The ball valve's body is open at one end so that the ball can go in. Your piece closes that end and holds one of the two tubes.

Datum: ball centre, with the body on the +x side. The body offers an M42 x 1 internal thread from x = −17 to −10.5 and a 46.5 mm face at x = −17. Your piece must be tightened with a spanner and seat on that face. Anaerobic sealant locks and seals the thread. Your piece also backs a seat ring, 35.09 mm outside with a 25 mm bore, which lies between x = −13.8 and −16.2. The ball is 39 mm.

Socket depths count from x = −52. Rings of 39.7 mm, with a 35.4 mm neck in front and a shoulder rounded 4.5 mm about a centre at depth 9.4, seat at 16 and must be held in against 1330 N. A 3 mm O-ring lies at 16 to 20. The 28.58 mm tube's stop is at 32.8. A liner's 1 mm flange lies on it, so the tube goes in 31.8.

Water at 13.8 bar, tested at 20.7, up to 80 °C. Quantity: 100,000 a year.

The piece needs a hexagon, a flange and a socket of different sizes, so it is forged in CW617N brass and turned from both ends. Bar would turn much of its brass into chips.

The flange is 46.5 mm, flush with the body, and seats on its face. Behind it the hexagon is 37 mm across flats, with its corners trimmed to 41 mm.

The spigot's thread ends in a 1.5 mm relief at the flange, so that the flange can close fully. The relief leaves 2.8 mm of wall around the 35 mm seat pocket. The waist has 2.1 mm of wall around the 28.8 mm tube bore: 2.07 × 28.8 / (2 × 2.1) = 14 MPa at test.

In the socket, a 40 mm bore takes the rings and a 33.5 mm gland squeezes the O-ring 18% on the tube. The 1 mm nose is rolled over the rings once they are in, so no cap is needed.

CAD program (CadQuery, mm):

```python
"""Adapter."""

import math

import cadquery as cq

FORGE_R = 1
EDGE = 0.2
PORT_D = 25
LEFT_END = -52
JOINT_X = -17
BAND_D = 46.5
WAIST_D = 33
FLANGE_X, FLANGE_R, FLANGE_DISH = -19.9, 2, 1.8
HEX_AF, HEX_D, HEX_X, HEX_FOOT = 37, 41, -25.2, -26.4
THREAD_D = 42
THREAD_END = -10.5
RELIEF_W = 1.5
SPIGOT_RELIEF_D = 40.6
SPIGOT_MOUTH_D = 36
POCKET_D, SEAT_FRONT, SEAT_BACK = 35, 13.8, 16.2
TUBE_BORE, INSERTION = 28.8, 31.8  # a tube goes in so far to the liner's flange
LINER_FLANGE_T = 1
TUBE_STOP = INSERTION + LINER_FLANGE_T
SOCKET_D, SOCKET_BACK, SHOULDER_D, SHOULDER, SHOULDER_FOOT, SOCKET_L = 42, 19.5, 38, 21.5, 21.9, 23.4
NOSE_ROOT, NOSE_R, NOSE_ANGLE = 9.4, 5.5, 60
NOSE_WALL = 1
SOCKET_BORE = SOCKET_D - 2 * NOSE_WALL
GLAND_D, GLAND_FRONT, GLAND_BACK, GLAND_LEAD = 33.5, 16, 20, 0.6
LEFT = cq.Workplane("YX", origin=(LEFT_END, 0, 0))  # radius along x, depth from the left end along y
SOCKET_STEPS = [
    (SOCKET_BORE / 2, GLAND_FRONT), (GLAND_D / 2 + GLAND_LEAD / 2, GLAND_FRONT), (GLAND_D / 2, GLAND_FRONT + GLAND_LEAD),
    (GLAND_D / 2, GLAND_BACK), (TUBE_BORE / 2 + EDGE, GLAND_BACK), (TUBE_BORE / 2, GLAND_BACK + EDGE), (TUBE_BORE / 2, TUBE_STOP)]
SPIGOT_BORE = [(THREAD_END, SPIGOT_MOUTH_D / 2), (-SEAT_FRONT, POCKET_D / 2), (-SEAT_BACK, POCKET_D / 2), (-SEAT_BACK, PORT_D / 2)]


def turned(points):
    """A solid turned about the X axis from its (x, radius) profile."""
    return cq.Workplane("XY").polyline(points).close().revolve(360, (0, 0, 0), (1, 0, 0))


def socket_shell():
    """The solid socket, with its nose rolled over the rings."""
    r, foot = SOCKET_D / 2, (WAIST_D / 2, SHOULDER_FOOT)

    def on_nose(radius, angle):
        a = math.radians(angle)
        return (r - NOSE_R + radius * math.cos(a), NOSE_ROOT - radius * math.sin(a))

    inner_r = NOSE_R - NOSE_WALL
    section = (
        cq.Sketch()
        .polygon([
            (0, NOSE_ROOT), (r, NOSE_ROOT), (r, SOCKET_BACK), (SHOULDER_D / 2, SHOULDER),
            foot, (WAIST_D / 2, SOCKET_L), (0, SOCKET_L), (0, NOSE_ROOT)])
        .vertices(cq.selectors.NearestToPointSelector((*foot, 0)))
        .fillet(FORGE_R)
    )
    socket = LEFT.placeSketch(section).revolve(360, (0, 0, 0), (0, 1, 0))
    nose = (
        LEFT.moveTo(*on_nose(NOSE_R, 0))
        .threePointArc(on_nose(NOSE_R, NOSE_ANGLE / 2), on_nose(NOSE_R, NOSE_ANGLE))
        .lineTo(*on_nose(inner_r, NOSE_ANGLE))
        .threePointArc(on_nose(inner_r, NOSE_ANGLE / 2), on_nose(inner_r, 0))
        .close()
        .revolve(360, (0, 0, 0), (0, 1, 0))
    )
    return socket.union(nose)


def socket_room():
    """The stepped bore for the rings, the O-ring and the tube."""
    return (
        LEFT.polyline([(0, NOSE_ROOT), (SOCKET_BORE / 2, NOSE_ROOT), *SOCKET_STEPS, (0, TUBE_STOP)])
        .close()
        .revolve(360, (0, 0, 0), (0, 1, 0))
    )


def adapter_outside():
    """The forged outside of the adapter: flange, hexagon and waist."""
    waist_end = LEFT_END + SOCKET_L
    hub = (
        cq.Sketch()
        .polygon([
            (waist_end, 0), (JOINT_X, 0), (JOINT_X, HEX_D / 2), (HEX_X, HEX_D / 2),
            (HEX_FOOT, WAIST_D / 2), (waist_end, WAIST_D / 2), (waist_end, 0)])
        .vertices(cq.selectors.BoxSelector((HEX_FOOT - EDGE, 0, -1), (HEX_X + EDGE, HEX_D, 1)))
        .fillet(FORGE_R)
    )
    hexagon = cq.Workplane("ZY").polygon(6, HEX_AF / math.cos(math.pi / 6)).extrude(-LEFT_END)
    flange = (
        cq.Sketch()
        .polygon([
            (FLANGE_X - FLANGE_DISH, 0), (JOINT_X, 0), (JOINT_X, BAND_D / 2), (FLANGE_X, BAND_D / 2),
            (FLANGE_X - FLANGE_DISH, WAIST_D / 2), (FLANGE_X - FLANGE_DISH, 0)])
        .vertices(cq.selectors.NearestToPointSelector((FLANGE_X, BAND_D / 2, 0)))
        .fillet(FLANGE_R)
    )
    return (
        cq.Workplane("XY").placeSketch(hub).revolve(360, (0, 0, 0), (1, 0, 0))
        .intersect(hexagon)
        .union(
            cq.Workplane("XY").placeSketch(flange).revolve(360, (0, 0, 0), (1, 0, 0))
            .faces(">X").edges().chamfer(EDGE)
        )
    )


r, root, relief_end = THREAD_D / 2, SPIGOT_RELIEF_D / 2, JOINT_X + RELIEF_W

# threaded spigot with its relief
spigot = turned([
    (JOINT_X, 0), (THREAD_END, 0), (THREAD_END, root), (THREAD_END - (r - root), r),
    (relief_end, r), (relief_end, root), (JOINT_X, root)])

# seat pocket and port
port = turned([(LEFT_END, 0), (THREAD_END, 0), *SPIGOT_BORE, (LEFT_END, PORT_D / 2)])

result = (
    adapter_outside()
    .union(spigot)
    .union(socket_shell())
    .cut(socket_room())
    .cut(port)
)
```
